This housing on the end of an air valve lets a small plunger admit air to the piston that shifts the spool, 50 million times at up to 1.0 MPa, with 1.5 MPa at proof. Measured from its joint with the valve body, a 4.3 mm thick piston for a 12 mm cylinder, with a lip seal 12.4 mm across when free and a cushion 0.5 mm proud, strokes 3.5 mm plus 0.2 mm of squeeze; 11 mm above it, a plunger sprung with 1.2 N lifts 0.35 mm off a supply seat at 6.45 mm, and its guide tube's 15.8 × 0.8 mm flange bears at 10.2 mm on a 12 × 1 mm O-ring. The coil case joins at 11 mm, a hand button with a 3.4 mm stem and 3.8 mm O-ring comes down at 5.5 mm, kept by two 1 mm cross pins, and 50,000 housings are needed a year. Two M3 screws clamp the coil case and the housing to the valve body, 9 mm to either side of the piston's axis, one 6 mm below it and the other 19 mm above. A 1.5 mm gasket, squeezed to 1.2 mm, seals that joint round the cylinder and the supply air, and the coil's two leads pass through the housing.

A lip seal rubs in this cylinder for 50 million cycles, so the housing is moulded in unfilled acetal, which has no glass fibres to wear the rubber. Moulded bores need draft, so cylinder and button bore are moulded 0.3 mm small and cut to size.

The cylinder is 8.5 mm deep: 0.5 mm for the cushion, 4.3 mm for the piston, 3.5 mm of stroke and 0.2 mm of squeeze. Its mouth opens to 12.7 mm to lead in the 12.4 mm seal.

The supply seat and the tube's seat are cut in one set-up, because the 3.75 mm between them sets the plunger's lift. The orifice is 0.6 mm with a 0.15 mm rim. At 1.0 MPa air pushes there with about 0.44 N, well under the spring's 1.2 N.

The button's bore is 3.5 mm at its O-ring but 4.1 mm where the pins cross, so the ring passes their holes uncut. Cored pockets even out the walls.

The part in CadQuery (millimetres):

```python
"""Pilot body: z = 0 is its joint with the valve body, the housing runs from there to -z, and y is up."""

from math import radians, tan
import cadquery as cq

M3_CLEAR = 3.4
DRAFT = 0.5
GASKET_SEAT = 1.2
BASE_H = 30
BODY_X0 = -30
VALVE_W = 25
VALVE_H = 32
MID_Z, TOP_Z = BASE_H + VALVE_H / 2, BASE_H + VALVE_H
SCREW_Y = 9
SCREW_RISE = 12.5
PILOT_SCREWS = [(-SCREW_Y, -SCREW_RISE), (SCREW_Y, SCREW_RISE)]
SPOOL_Z, PILOT_Z = 39.5, 50.5
SPOOL_AT, PILOT_AT = (0, SPOOL_Z - MID_Z), (0, PILOT_Z - MID_Z)
DUCT_AT, DUCT_D = (-8.1, 12), 4.4  # the coil leads' way
PISTON_BORE = 12
PISTON_DEPTH = 8.5
HOUSING_GAP = 0.3  # over the base, so that the body alone bears on it
PILOT_L = 11
BUTTON_X, BUTTON_BOSS = BODY_X0 - PILOT_L / 2, (10, 9, 2.5)
BUTTON_D = 6
BUTTON_L = 11.2
BUTTON_HEAD = 1
BUTTON_TIP = 2
BUTTON_TRAVEL, BUTTON_RESERVE = 1, 0.5
BUTTON_Z = TOP_Z + BUTTON_BOSS[2] - BUTTON_L
BUTTON_BORE = 3.5
KEEPER_D, KEEPER_L, KEEPERS, KEEPER_AT = 1, 10, (-1.35, 1.35), 5
KEEPER_POINT = 118
LIFT = 0.35
SUPPLY_ORIFICE = 0.6
SEAT_LAND = 0.15
SEAT_BITE = 0.1
NOSE_X = BUTTON_X - BUTTON_TIP / 2 + LIFT
TIP_SINK = 0.2
SEAT_X = NOSE_X - TIP_SINK - SEAT_BITE
TUBE_FLANGE_D = 15.8
TUBE_FLANGE_T = 0.8
PILOT_RING, PILOT_RING_SEAT = (12, 1), 0.75
LUGS, LUG_L, LUG_W = [(-9.7, -5.5), (9.7, -5.5)], 4.8, 2.4
SPRING_FITTED_LENGTH = 4.2


def turned(*profile):
    """A solid of revolution about z, from (radius, z) corners."""
    return cq.Workplane("XZ").polyline(profile).close().revolve(360, (0, 0), (0, 1))


def rounded(width, height, radius, at=(0, 0)):
    """A rectangle with rounded corners, centred on a point."""
    return cq.Sketch().rect(width, height).vertices().fillet(radius).moved(cq.Location((*at, 0)))


def button_bore():
    """The override's bore in the pilot body: a cone leads the O-ring in below the keeper pins, and a step seats the spring."""
    mouth, seat = KEEPER_AT - KEEPER_D / 2, BUTTON_L - BUTTON_HEAD - SPRING_FITTED_LENGTH
    stem, throat, head = BUTTON_BORE / 2, BUTTON_BORE / 2 + 0.3, BUTTON_D / 2 + 0.1
    bottom = -BUTTON_TRAVEL - BUTTON_RESERVE
    bore = turned((0, bottom), (stem, bottom), (stem, mouth - (throat - stem) / tan(radians(30))),
                  (throat, mouth), (throat, seat), (head - 0.05, seat), (head, BUTTON_L), (0, BUTTON_L))
    return bore.rotate((0, 0, 0), (1, 0, 0), -90).translate((0, BUTTON_Z - MID_Z, BUTTON_X - BODY_X0))


def piston_bore():
    """The cylinder, with a lead-in for the lip seal."""
    r, mouth = PISTON_BORE / 2, PISTON_BORE / 2 + 0.35
    bore = turned((0, -PISTON_DEPTH), (r, -PISTON_DEPTH), (r, -GASKET_SEAT - (mouth - r) / tan(radians(25))),
                  (mouth, -GASKET_SEAT), (0, -GASKET_SEAT))
    return bore.translate((*SPOOL_AT, 0))


def supply_bore():
    """Seats of the guide tube and its O-ring, plunger room round the supply seat, and the way to it from the body."""
    floor, face = -5.2, -PILOT_L
    seat, recess = SEAT_X - BODY_X0, face + TUBE_FLANGE_T + PILOT_RING_SEAT
    tube, ring = TUBE_FLANGE_D / 2 + 0.1, PILOT_RING[0] / 2 + PILOT_RING[1]
    orifice = SUPPLY_ORIFICE / 2
    bore = turned((0, face), (tube, face), (tube, face + TUBE_FLANGE_T), (ring, face + TUBE_FLANGE_T), (ring, recess),
                  (3.35, recess), (3.3, floor), (1.2, floor), (orifice + SEAT_LAND, seat), (orifice, seat),
                  (orifice, -4.9), (0.45, -4.9), (0.8, 0), (0, 0))
    return bore.translate((*PILOT_AT, 0))


boss = (
    cq.Workplane("XZ", origin=(0, VALVE_H / 2 + BUTTON_BOSS[2], BUTTON_X - BODY_X0))
    .placeSketch(rounded(*BUTTON_BOSS[:2], 0.4))
    .extrude(BUTTON_BOSS[2] + 0.5, taper=-2)
)

# cored beside the override and the piston
cores = (
    cq.Workplane("XY")
    .placeSketch(rounded(6, 8, 1.5, (7.9, 5.2)), rounded(6, 13.4, 1.5, (-7.9, 7.9)))
    .extrude(-8, taper=DRAFT)
)

# lugs that centre the coil case
lugs = (
    cq.Workplane("XY", origin=(0, 0, -PILOT_L))
    .pushPoints(LUGS)
    .slot2D(LUG_L, LUG_W, 90)
    .extrude(-1.5, taper=3)
)

pilot = (
    cq.Workplane("XY")
    .placeSketch(rounded(VALVE_W, VALVE_H - HOUSING_GAP, 0.6, (0, HOUSING_GAP / 2)))
    .extrude(-PILOT_L, taper=DRAFT)
    .union(boss)
    .union(lugs)
    # seat of the end gasket
    .pushPoints([SPOOL_AT]).circle(8 + 0.1).cutBlind(-GASKET_SEAT)
    .pushPoints([PILOT_AT]).circle(3.4 + 0.1).cutBlind(-GASKET_SEAT)
    .cut(cores)
    .pushPoints([(-10, -4.2), (10, -4.2)]).slot2D(8.4, 2, 90).cutBlind(-8, taper=DRAFT)
    .pushPoints([(5.15, 12.5)]).slot2D(4.2, 1.6, 90).cutBlind(-8, taper=DRAFT)
    .pushPoints([(9.1, -12.7)]).circle(1.8).cutBlind(-8, taper=DRAFT)
    .pushPoints([DUCT_AT]).hole(DUCT_D)
)

pilot = pilot.cut(supply_bore()).cut(button_bore()).cut(piston_bore())

# feed of the piston
feed = (
    cq.Workplane("XY", origin=(0, PILOT_AT[1] - 5.2, -PILOT_L))
    .circle(0.7)
    .extrude(PILOT_L - PISTON_DEPTH)
)
pilot = pilot.cut(feed)

screw_hole = turned((0, -PILOT_L), (M3_CLEAR / 2 + 0.1, -PILOT_L), (M3_CLEAR / 2, 0), (0, 0))
for x, y in PILOT_SCREWS:
    pilot = pilot.cut(screw_hole.translate((x, y, 0)))

# keeper pins
keeper_r = KEEPER_D / 2
keeper_hole = turned((0, 0), (0, -KEEPER_L - keeper_r * tan(radians(90 - KEEPER_POINT / 2))),
                     (keeper_r, -KEEPER_L), (keeper_r, 0))
for x in KEEPERS:
    pilot = pilot.cut(keeper_hole.translate((x, BUTTON_Z + KEEPER_AT - MID_Z, 0)))

result = pilot
```
